Gas is pumped out of a sealed outdoor tank and filled in through a screwed valve. The tank's wall is 3 mm stainless sheet, too thin to hold the valve, so this part carries it.

- Wall side: it is welded to the outside of the wall, over a 10 mm port on its axis.
- Valve side: thread M16 x 1.5, reaching 12 mm below the valve's hexagon. A flat copper ring, 16.2 x 22 x 1.5 mm, seals under the hexagon, which is 24 mm across flats.
- The sealing face stands 23.5 mm outside the wall.
- Filling pressure is 0.5 bar; the joint must hold both vacuum and gas for the life of the tank.
- 1,200 a year.

Sheet of 3 mm holds only two turns of a 1.5 mm pitch, so the thread needs its own block of metal. A round one turns from bar in one clamping and takes a plain ring weld. Stainless 304 matches the wall.

The diameter is 30 mm. The hexagon measures 27.7 mm over its corners and the copper ring 22 mm, so both lie within the end face, even inside its 1 mm chamfer. It leaves 7 mm of metal round the thread.

The thread runs right through the 23.5 mm length. The valve uses 10.5 mm of it, once the copper ring is under the hexagon. A through thread lets chips and washing fluid out while the boss is loose. Once it is welded on, the wall closes the thread's end except for the 10 mm port, and leaves a ledge 3 mm wide round it that can hold chips or moisture. So the boss must be washed and dried before it is welded.

The part in CadQuery (millimetres):

```python
"""Valve boss."""

import cadquery as cq

VALVE_BOSS = 23.5
VALVE_BOSS_D = 30
VALVE_THREAD = 16

result = (
    cq.Workplane("XY")
    .circle(VALVE_BOSS_D / 2)
    .extrude(VALVE_BOSS)
    .faces("<Z or >Z")
    .edges()
    .chamfer(1)
    .cut(cq.Workplane("XY").circle(VALVE_THREAD / 2).extrude(VALVE_BOSS))
)
```
